A gear motor in a welding carriage drives through a pinion whose teeth push sideways with up to 345 N, while the motor's own shaft bears only about 80 N, so this part must hold a 17 × 26 × 5 mm ball bearing round the pinion's hub. It lies on the flat outer face of a 3 mm bracket, with the motor behind; from the shaft's axis, the motor's M4 threads are at −13 and +35 mm along the travel and 15 mm above and below. Measured out from the bracket's face, the pinion's teeth begin at 10 mm and the load acts at 15.5 mm, and a gear of 44 mm outside diameter, its axis 36 mm below the shaft, begins at 11 mm; make 400 a year for a dry, closed housing.

The bearing should sit as near the teeth as it can. A 9 mm plate leaves 1 mm to the pinion's teeth, and the seat opens in its outer face, so the bearing's middle is 6.5 mm from the bracket and 9 mm from the load. A seat on the bracket side would make that 13 mm. The remaining 345 × 0.009 = 3.1 N·m still reaches the motor shaft. That is twice what it bears: 80 N at the middle of the teeth, 18.5 mm from the motor's face, makes only 80 × 0.0185 = 1.5 N·m. No plate that stops short of the teeth cures this, so the motor's designer is asked for one whose shaft bears at least 3.1 / 0.0185 = 170 N there, and whose torque, speed, shaft diameter, face and M4 threads stay the same. The plate's outline and holes are drawn for that motor; with the present one the shaft stays overloaded.

The seat is 25.98 mm for a press fit. Behind it a 24 mm bore leaves a shoulder that touches only the outer ring.

The screw heads are 4 mm high and sink 5 mm. Standing on the face, one of them would be struck by the large gear.

The plate is milled from 6061-T6, 58 × 40 mm like the gearbox. Seat and screw holes are cut in one set-up. The 4.5 mm holes let the motor shaft centre the plate before the screws are tightened.

The part in FreeCAD (millimetres):

```python
"""Bearing plate. Lies on the motor bracket with z = 0, about the gear motor's shaft."""

import FreeCAD as App
import Part
from FreeCAD import Vector

CLEAR = {3: 3.4, 4: 4.5, 5: 5.5, 6: 6.6, 10: 10.5}
COUNTERBORE = {3: 6, 4: 8, 5: 9.5}
LEAD_IN = 0.5
SEAT = 0.02  # what an N7 seat is under the size of its bearing or dowel
GEARBOX_L = 58
GEARBOX_W = 40
GEARBOX_END = 18
MOTOR_HOLES = [(y, z) for y in (-13, 35) for z in (-15, 15)]  # from the output shaft
SUPPORT_D = 26
SUPPORT_W = 5
SUPPORT_T, SUPPORT_SHOULDER, SUPPORT_SINK = 9, 24, 5  # its plate, under the motor's four screws


def hole(shape, top, d, depth, lead=0):
    shape = shape.cut(Part.makeCylinder(d / 2, depth, top - Vector(0, 0, depth)))
    if lead:
        shape = shape.cut(Part.makeCone(d / 2, d / 2 + lead, lead, top - Vector(0, 0, lead)))
    return shape


def counterbored(shape, top, d, depth, sink):
    shape = hole(shape, top, CLEAR[d], depth)
    return hole(shape, top, COUNTERBORE[d], sink)


plate = Part.makeBox(GEARBOX_L, GEARBOX_W, SUPPORT_T, Vector(-GEARBOX_END, -GEARBOX_W / 2, 0))
plate = plate.makeFillet(3, [e for e in plate.Edges if e.BoundBox.ZLength > SUPPORT_T / 2])

top = Vector(0, 0, SUPPORT_T)  # seat for a 6803 bearing
plate = hole(plate, top, SUPPORT_D - SEAT, SUPPORT_W, LEAD_IN)
plate = hole(plate, top, SUPPORT_SHOULDER, SUPPORT_T)
for x, y in MOTOR_HOLES:
    plate = counterbored(plate, Vector(x, y, SUPPORT_T), 4, SUPPORT_T, SUPPORT_SINK)

result = plate.removeSplitter()
Part.show(result)
```
